Please design the holder for a steering encoder. It hangs the encoder at the rim of a turning disc, so that a pinion on its shaft can reach a toothed ring above.

Datum is the steering axis and the disc's underside. The disc ends at radius 240 mm and has two M6 threads at radii 198 and 218 mm, on one radial line. The encoder's axis belongs on that line at radius 251.9 mm, upright. The encoder has a 38 mm body, a 20 mm pilot 5 mm long and three M3 threads on a 30 mm circle. Its shaft stands 22 mm above its mounting face and must end at least 16 mm above the disc's underside. The pinion's hub starts 4 mm above that underside. Inward, screw heads reach out to radius 171 mm.

The load is the encoder, the pinion and a lead, under 1 kg. Expect dust and vibration. 200 a year.

The encoder's axis lies only 12 mm past the disc's edge, so a flat strip under the disc does the job without a bend. It is laser-cut from 5 mm mild steel. That puts the shaft's end 17 mm above the underside and is very stiff for under 1 kg.

The strip is 44 mm wide, enough for the 38 mm body, and runs from radius 188 to 274 mm, clear of the screw heads further in. A 20.4 mm hole takes the pilot.

One of the three M3 holes points straight outward. The other two heads then clear the disc's edge by about 2 mm. At 3 mm high, the heads also stay 1 mm under the pinion's hub.

The two M6 holes are 6.6 mm, so the bracket can shift 0.3 mm either way to set the pinion's mesh before it is tightened.

The part in OpenSCAD (millimetres):

```openscad
// Encoder bracket. The origin is on the encoder's axis, in the lower face, where the encoder sits; +x points away from the steering axis, and the disc's underside is at z = 5.

$fn = 96;

CLEAR_3 = 3.4;
CLEAR_6 = 6.6;
MODULE = 3.25;
RING_TEETH = 138;
PINION_TEETH = 17;
ENCODER_R = MODULE * (RING_TEETH + PINION_TEETH) / 2;
ENCODER_PILOT = 20;
ENCODER_PCD = 30;
BRACKET_W = 44;
BRACKET_T = 5;
BRACKET_FROM = 188;
BRACKET_SCREW_R = [198, 218];
BRACKET_CORNER_R = 6;
eps = 0.01;

function polar(r, angle) = [r * cos(angle), r * sin(angle)];

function bolt_circle(pcd, count, start = 0) =
    [for (i = [0 : count - 1]) polar(pcd / 2, start + 360 * i / count)];

ENCODER_SCREW_SPOTS = bolt_circle(ENCODER_PCD, 3);

module bracket_outline() {
    difference() {
        offset(r = BRACKET_CORNER_R) offset(delta = -BRACKET_CORNER_R)
            translate([BRACKET_FROM - ENCODER_R, -BRACKET_W / 2])
                square([ENCODER_R - BRACKET_FROM + BRACKET_W / 2, BRACKET_W]);
        circle(d = ENCODER_PILOT + 0.4);
        for (r = BRACKET_SCREW_R)
            translate([r - ENCODER_R, 0]) circle(d = CLEAR_6);
    }
}

module bracket() {
    difference() {
        linear_extrude(BRACKET_T) bracket_outline();
        for (spot = ENCODER_SCREW_SPOTS)
            translate([spot[0], spot[1], -eps])
                cylinder(d = CLEAR_3, h = BRACKET_T + 2 * eps);
    }
}

bracket();
```
